- Job: joins the two Y rails of a desktop plotter at the front or rear, and carries them above the desk.
- Datum: the middle of its length.
- Y rails, 20 wide, lie across its top at ±240; their ends are flush with its outer face.
- Corner plates fasten to the outer face with M5 screws at ±220 and ±240, at mid-height.
- Feet, 25 across and 8 high, fasten below with one M5 each at ±242.5, and must be covered to their outer edge.
- At the rear, a controller fastens on top with M5 at ±61, and two cable clips on the outer face at −52 and +21.
- Moving wheels hang 22 below the Y rails and must clear the desk by at least 5.
- Load: up to 17 N down at one corner.
- Indoors, dry. 4,000 a year.

Fasteners are needed on the top, outer face and underside, at places that differ between front and rear. A standard 20 × 20 V-slot profile in 6063 aluminium has a slot on every side, so M5 slot nuts go wherever they are needed and one part serves both ends. It is sawn and anodised, with no drilling or tapping.

The height follows from the wheels: 22 below the Y rails plus 5 of clearance, less 8 for the foot, asks for 19. The 20 profile leaves 6 at the desk.

The length is 510, because a 25 mm foot centred at 242.5 ends at 255. Each Y rail bears only 2.5 from the foot's centre, so the 17 N goes almost straight down and hardly bends the rail. The end cores stay plain, as nothing fastens there.

CAD program (CadQuery, mm):

```python
"""Cross rail."""

import cadquery as cq

GRID = 20
PROFILE_R = 1.5
V_MOUTH, SLOT_W, LIP = 9.2, 6.2, 1.8
CHAMBER_W, CHAMBER_DEPTH, SLOT_DEPTH = 11, 3.6, 6
CORE_D = 4.2
CROSS_L = 510


def v_slot(length):
    """A length of V-slot profile, one cell wide and one high."""
    half = [(V_MOUTH / 2, 0), (SLOT_W / 2, (SLOT_W - V_MOUTH) / 2), (SLOT_W / 2, -LIP), (CHAMBER_W / 2, -LIP), (CHAMBER_W / 2, -CHAMBER_DEPTH), (SLOT_W / 2, -SLOT_DEPTH)]
    slot = (
        cq.Workplane("XY", origin=(0, GRID / 2, 0))
        .polyline(half[::-1] + [(-x, y) for x, y in half])
        .close()
        .extrude(length / 2, both=True)
    )
    profile = (
        cq.Workplane("XY")
        .box(GRID, GRID, length)
        .edges("|Z")
        .fillet(PROFILE_R)
        .faces(">Z")
        .workplane()
        .hole(CORE_D)
    )
    for angle in (0, 90, 180, 270):
        profile = profile.cut(slot.rotate((0, 0, 0), (0, 0, 1), angle))
    return profile


result = v_slot(CROSS_L)
```
